- A robot's bin rack has four upright posts, 20 x 20 mm. On each of three tiers, one of these ties the front post to the rear post on either side: six a robot, 900 a year.
- The posts' facing sides are 288 mm apart.
- At each tier the posts have two through holes for M5, 11.5 mm above and below the tier's middle. Screws come from outside and reach 10 mm past the post.
- The shelves hang elsewhere. This piece keeps the rack from leaning when the robot brakes; each end must hold about 4 N m.
- It also carries a guard for the bins: three upright 6 mm steel rods, bonded in from above, one at mid-length and one 80 mm each side.
- Both posts must stand square to it without adjustment.

The section is constant and the ends need only threads, so the rail is sawn from slotted 6063-T6 profile, 20 x 36 mm. The cut length is 288 mm, and the square-sawn ends set the posts.

**Ends.** Two ports in the profile lie 23 mm apart and are tapped M5, 14 mm deep, for the 10 mm that the screws reach in. Two screws, one above the other, stop the joint turning: 4 N m over 23 mm is about 170 N a screw. The 36 mm height makes room for both ports.

**Guard.** Three 6.3 mm holes, 10.5 mm deep, leave 0.15 mm of adhesive round each rod. They cut into the upper port, but 47 mm away from its thread.

**Width.** At 20 mm the rail is flush with the posts.

The part in build123d (millimetres):

```python
"""Rack rail."""

from build123d import *

RACK_L = 308
PROFILE = 20
TIER_H, PORT_Z, PORT_D = 36, 11.5, 4.2
GUARD_HOLE = 6.3
STANCHION_SEAT = 10.5
STANCHIONS = (-80, 0, 80)
CUT = Mode.SUBTRACT


def across(axis, at):
    """The plane square to an axis. Sketches on it are drawn in (y, z), (x, z) or (x, y)."""
    return {"x": Plane.YZ.offset(at), "y": Plane.XZ.offset(-at), "z": Plane.XY.offset(at)}[axis]


def prism(sketch, axis, start, end, mode=Mode.ADD):
    extrude(across(axis, start) * sketch, end - start, dir=[float(axis == a) for a in "xyz"], mode=mode)


def boss(d, axis, start, end, points=((0, 0),), mode=Mode.ADD):
    with BuildSketch() as circles:
        with Locations(*points):
            Circle(d / 2)
    prism(circles.sketch, axis, start, end, mode)


def holes(d, axis, start, end, points=((0, 0),)):
    boss(d, axis, start, end, points, CUT)


def rail_section():
    """20 x 36 profile with a slot 6 in each side and two screw ports."""
    h = PROFILE / 2
    with BuildSketch() as shape:
        RectangleRounded(PROFILE, TIER_H, 1.5)
        with Locations((-h, 0), (h, 0)):
            Rectangle(6, 6, mode=CUT)
        with Locations((-4.75, 0), (4.75, 0)):
            RectangleRounded(6.5, 11, 1, mode=CUT)
        with GridLocations(12.4, 2 * PORT_Z + 0.5, 2, 2):
            RectangleRounded(3.6, 8.5, 1, mode=CUT)
        with Locations((0, -PORT_Z), (0, PORT_Z)):
            Circle(PORT_D / 2, mode=CUT)
    return shape.sketch


half = (RACK_L - PROFILE) / 2
with BuildPart() as part:
    prism(rail_section(), "x", -half, half)
    for s in (-1, 1):
        holes(5, "x", s * half, s * (half - 14), [(0, -PORT_Z), (0, PORT_Z)])
    holes(GUARD_HOLE, "z", TIER_H / 2 - STANCHION_SEAT, TIER_H / 2, [(x, 0) for x in STANCHIONS])

result = part.part
```
